- Completes the door frame of a control cabinet, so that the door's seal has a flat face all round. One at the bottom, one at the top.
- Datum: the underside of the cabinet's floor.
- The side walls' folded edges already form the frame's uprights: 1.9 thick, 432 apart, flush with the front.
- The bottom one stands on the floor, at 1.9 up; the top one hangs from the roof, at 523.1.
- Seal: 10 wide, glued on, from 4 to 14 up at the bottom and from 507 to 517 at the top.
- A mounting panel 481 high must pass between the two.
- Seal pressure only. 240 a year.

The height has a lower and an upper limit. At the top the seal's inner edge lies 523.1 − 507 = 16.1 below the roof, so anything shorter leaves it partly in the air. The panel needs 481 of the 521.2 between floor and roof, which allows at most 20.1 for each strip. I choose 18: the seal is fully backed, and the panel passes with 4 mm to spare.

It is a flat strip, 432 x 18, that fits between the two uprights. The sheet is 1.9 thick like theirs, so the front stays flush and the seal crosses the joints without a step.

DC01 sheet, cut and welded in, is enough. A fold on the floor could do the same at the bottom, but then the floor would need bending. On the roof it could not: the roof runs 20 past the frame, over the door, and a fold at its edge would come down in the door's way. With strips both stay flat blanks.

The model, in build123d:

```python
"""Cabinet sill. Z = 0 is the strip's own underside, which lies 1.9 above the underside of the cabinet's floor at the bottom and 505.1 above it at the top; X = 0 is its front face."""

from functools import cache
from build123d import *

SHEET_14 = 1.9
CABINET_W = 480
ADD = Mode.ADD


def block(x0, x1, y0, y1, z0, z1, mode=ADD):
    with Locations(((x0 + x1) / 2, (y0 + y1) / 2, (z0 + z1) / 2)):
        Box(abs(x1 - x0), abs(y1 - y0), abs(z1 - z0), mode=mode)


RETURN = 24
SILL_H = 18


@cache
def make_cabinet_sill():
    with BuildPart() as sill:
        block(-SHEET_14, 0, RETURN - CABINET_W / 2, CABINET_W / 2 - RETURN, 0, SILL_H)
    return sill.part


result = make_cabinet_sill()
```
